A long gear room in the side of a robot's forearm needs a cover that holds the grease in and carries the outer ends of three shafts. With x along the forearm from the elbow and z up, the shafts lie at z 0: bearings of 16 x 5 at x 309.25 and 345.25 and one of 22 x 7 at x 386.25, all starting at the cheek's flat face and loaded by at most 600 N. That face runs from x 207 to 474 and is up to 107 mm high, with M4 threads at (231, 0), (275, ±44), (340, ±45), (404, ±44) and (463, ±30) and 4 mm dowels standing 5 mm out at (436, 44) and (255, -38); the gears end 1 mm below it. Grease is filled and drained from outside, and 400 covers are needed a year.

The cover is flat apart from its bearing seats, so it is milled from 6061-T6 plate in two set-ups and painted, without a pattern.

The 22 mm bearing sets the thickness. Its seat is 7.2 mm deep and the relief behind it 7.5, so 9 mm of plate leaves 1.5 mm of skin there. The seats are 0.2 mm deeper than the bearings, which gives the shafts end float. The joint is sealed with flange sealant, as a gasket would add its thickness to that float.

The outline follows the cheek from x 224 to its nose, and the outer edge is rounded by 2 mm. Nine M4 screws sit in 4 mm counterbores with 5 mm of metal beneath.

The seats must line up with those in the forearm, so the cover is placed by dowels. The one near the output end enters a reamed hole; the far one enters a slot that points at it and takes up errors in distance. Two M6 holes at x 246 and 458, one at each end of the gear room, are grease inlet and outlet.

The model, in build123d:

```python
"""J5 gear cover, in the forearm's frame: the cheek's flat face is at y -76, and the cover stands out from it toward -y."""

import math
from types import SimpleNamespace as Sizes
from build123d import *

def polar(radius, angle, centre=(0, 0)):
    return (centre[0] + radius * math.cos(math.radians(angle)), centre[1] + radius * math.sin(math.radians(angle)))


def both_sides(*spots):
    return [(u, side * v) for u, v in spots for side in (1, -1)]


def bearing_of(a, b):
    """The direction from a to b, in degrees."""
    return math.degrees(math.atan2(b[1] - a[1], b[0] - a[0]))


FOREARM = 430
FLOAT = 0.2  # end float of a layshaft
LEAD = 0.5  # lead-in chamfer
DOWEL_SLOT = Sizes(wide=4.02, long=4.6)
CLEAR = {2.5: 2.9, 3: 3.4, 4: 4.5, 5: 5.5, 6: 6.6, 8: 9, 10: 11, 16: 18}
SINK = {3: 6.5, 4: 8, 5: 9.5, 6: 11, 8: 15, 10: 18, 12: 20}
BEARINGS = {"688": (8, 16, 5), "698": (8, 19, 6), "608": (8, 22, 7), "6000": (10, 26, 8), "6202": (15, 35, 11), "6205": (25, 52, 15), "6804": (20, 32, 7), "6805": (25, 37, 7),
            "6806": (30, 42, 7), "RE5013": (50, 80, 13)}
SIDE_OUTLINE = [(207, 41, 6), (252, 53.5, 180), (425, 53.5, 180), (474, 39, 14)]  # x, half height, corner radius
FORK = Sizes(right=-76, gap=39, left=54, crotch=322, root=178, floor=-52, motor=-41, bay=-39, channel=48, slim=41, nose=470)
GEAR_COVER = Sizes(thick=9, edge=2, screws=[(231, 0)] + both_sides((275, 44), (340, 45), (404, 44), (463, 30)), plugs=[(246, 0), (458, 0)])
GEAR_COVER_OUTLINE = [(224, 45.7, 3)] + SIDE_OUTLINE[1:]
GEAR_COVER_DOWELS, GEAR_COVER_DOWEL_DEPTH = [(436, 44), (255, -38)], 5.5
J5_STAGES = [(1, 21, 45), (1, 18, 54), (1, 18, 64), (1.25, 18, 52)]
J5_SHAFTS = [FOREARM - sum(m * (a + b) / 2 for m, a, b in J5_STAGES[k:]) for k in range(5)]  # motor, three layshafts, J5
LAYSHAFTS = {  # module, first journal, collar, where the teeth start and end, where the wheel sits, span between the bearings, second journal
    "J4 first layshaft": Sizes(module=1, first="608", collar=10, teeth=(1, 12), wheel=12, span=39, second="608"),
    "J4 second layshaft": Sizes(module=1.25, first="6000", collar=13, teeth=(5, 16), wheel=27, span=39, second="608"),
    "J5 layshaft": Sizes(module=1, first="688", collar=10, teeth=(1, 12), wheel=12, span=24, second="688"),
    "J5 last layshaft": Sizes(module=1.25, first="698", collar=11, teeth=(1, 12), wheel=13, span=24, second="608"),  # the 698 sits in the forearm, the 608 in this cover
}
J5_LAYSHAFTS = {1: "J5 layshaft", 2: "J5 layshaft", 3: "J5 last layshaft"}


def flat(edges):
    return Face(Wire(edges))


def polygon(corners, radius=0):
    """Corners (u, v) or (u, v, radius), rounded."""
    edges, ends = [], []
    for before, here, after in zip(corners[-1:] + corners[:-1], corners, corners[1:] + corners[:1]):
        r, point = here[2] if len(here) > 2 else radius, Vector(*here[:2])
        back, on = ((Vector(*p[:2]) - point).normalized() for p in (before, after))
        half = math.radians(back.get_angle(on)) / 2
        ends.append((point + back * r / math.tan(half), point + on * r / math.tan(half)))
        if r:
            edges.append(Edge.make_three_point_arc(ends[-1][0], point + (back + on).normalized() * (r / math.sin(half) - r), ends[-1][1]))
    lines = [Edge.make_line(a[1], b[0]) for a, b in zip(ends, ends[1:] + ends[:1]) if (a[1] - b[0]).length > 1e-6]
    return flat(edges + lines)


def mirrored(half):
    """An outline from its upper corners (u, v, radius)."""
    return polygon([(u, -v, r) for u, v, r in half] + half[::-1])


def belt(*circles):
    """The taut outline round circles (u, v, radius), taken anticlockwise."""
    pairs = list(zip(circles, circles[1:] + circles[:1]))
    leaves = [bearing_of(a, b) - math.degrees(math.acos((a[2] - b[2]) / math.dist(a[:2], b[:2]))) for a, b in pairs]
    edges = []
    for (a, b), came, goes in zip(pairs, leaves[-1:] + leaves[:-1], leaves):
        edges.append(Edge.make_three_point_arc(*(polar(a[2], came + (goes - came) % 360 * t, a) for t in (0, 0.5, 1))))
        edges.append(Edge.make_line(polar(a[2], goes, a), polar(b[2], goes, b)))
    return flat(edges)


def slot(long, wide):
    return belt((0, (long - wide) / 2, wide / 2), (0, (wide - long) / 2, wide / 2))


def dowel_slot(near, far):
    """At a dowel, along the line from the dowel or spigot that centres the piece."""
    return Pos(*far) * Rot(0, 0, bearing_of(near, far) - 90) * slot(DOWEL_SLOT.long, DOWEL_SLOT.wide)


WAYS = {"+x": (1, 0, 0), "-x": (-1, 0, 0), "+y": (0, 1, 0), "-y": (0, -1, 0), "+z": (0, 0, 1), "-z": (0, 0, -1)}
CUT = Mode.SUBTRACT


def across(axis, level):
    """The sketch plane across an axis: its (u, v) are (y, z), (x, z) or (x, y)."""
    return {"x": Plane.YZ.offset(level), "y": Plane.XZ.offset(-level), "z": Plane.XY.offset(level)}[axis]


def on(way, level, spots=((0, 0),)):
    """Places on a face that looks this way; their z points out of the metal."""
    plane = across(way[1], level)
    return [Location(Plane(plane.from_local_coords(spot), plane.x_dir, WAYS[way])) for spot in spots]


def prism(sketch, axis, start, end, draft=0, edge=0):
    """A sketch drawn from one level to another, narrowing by the draft, its far edge rounded."""
    face, way = across(axis, start) * sketch, Vector(WAYS["+" + axis]) * (end - start)
    face = face if face.normal_at().dot(way) > 0 else -face
    solid = Solid.extrude_taper(face, way, draft) if draft else Solid.extrude(face, way)
    return solid.fillet(edge, solid.faces().sort_by(Axis((0, 0, 0), way))[-1].edges()) if edge else solid


def pad(*sizes, **more):
    add(prism(*sizes, **more))


def pocket(*sizes, **more):
    add(prism(*sizes, **more), mode=CUT)


def spun(outline):
    """An outline of (radius, z), turned about z."""
    return Solid.revolve(Plane.XZ * polygon([p for p, q in zip(outline, outline[1:] + outline[:1]) if math.dist(p, q) > 1e-6]), 360, Axis.Z)


def bore(places, *steps, lead=0, clear=0):
    """Holes from steps (diameter, depth at its end); lead chamfers each mouth, clear cuts so far above the face."""
    outline = [(0, clear), (steps[0][0] / 2 + lead, clear)]
    for k, ((d, end), begin) in enumerate(zip(steps, [0] + [z for _, z in steps])):
        mouth = lead if k == 0 or (k < len(steps) - 1 and steps[k - 1][0] - d > 4 * lead and end - begin > 4 * lead) else 0
        outline += [(d / 2 + mouth, -begin), (d / 2, -begin - mouth), (d / 2, -end)]
    cutter = spun(outline + [(0, -steps[-1][1])])
    add([cutter.moved(place) for place in places], mode=CUT)


def sink(places, m, seat, through, clear=0):
    """Counterbored holes for socket screws."""
    bore(places, (SINK[m], seat), (CLEAR[m], through), clear=clear)


def shoulder_bore(number):
    """Keeps a shoulder or shim off the inner ring."""
    return round(sum(BEARINGS[number][:2]) / 2) + 1.5


def seat(places, number, *beyond, deeper=0):
    """A ball bearing's seat, H7, and the steps beyond it."""
    _, outer, wide = BEARINGS[number]
    bore(places, (outer, wide + deeper), *(beyond or [(shoulder_bore(number), wide + 0.5)]), lead=LEAD)


outer = FORK.right - GEAR_COVER.thick
with BuildPart() as cover:
    pad(mirrored(GEAR_COVER_OUTLINE), "y", FORK.right, outer, edge=GEAR_COVER.edge)
    for k, name in J5_LAYSHAFTS.items():
        seat(on("+y", FORK.right, [(J5_SHAFTS[k], 0)]), LAYSHAFTS[name].second, deeper=FLOAT)
    bore(on("+y", FORK.right, GEAR_COVER_DOWELS[:1]), (4, GEAR_COVER_DOWEL_DEPTH))
    pocket(dowel_slot(*GEAR_COVER_DOWELS), "y", FORK.right, FORK.right - GEAR_COVER_DOWEL_DEPTH)
    sink(on("-y", outer, GEAR_COVER.screws), 4, 4, GEAR_COVER.thick)
    bore(on("-y", outer, GEAR_COVER.plugs), (SINK[6], 2), (6, GEAR_COVER.thick))  # grease inlet and outlet

result = cover.part
```
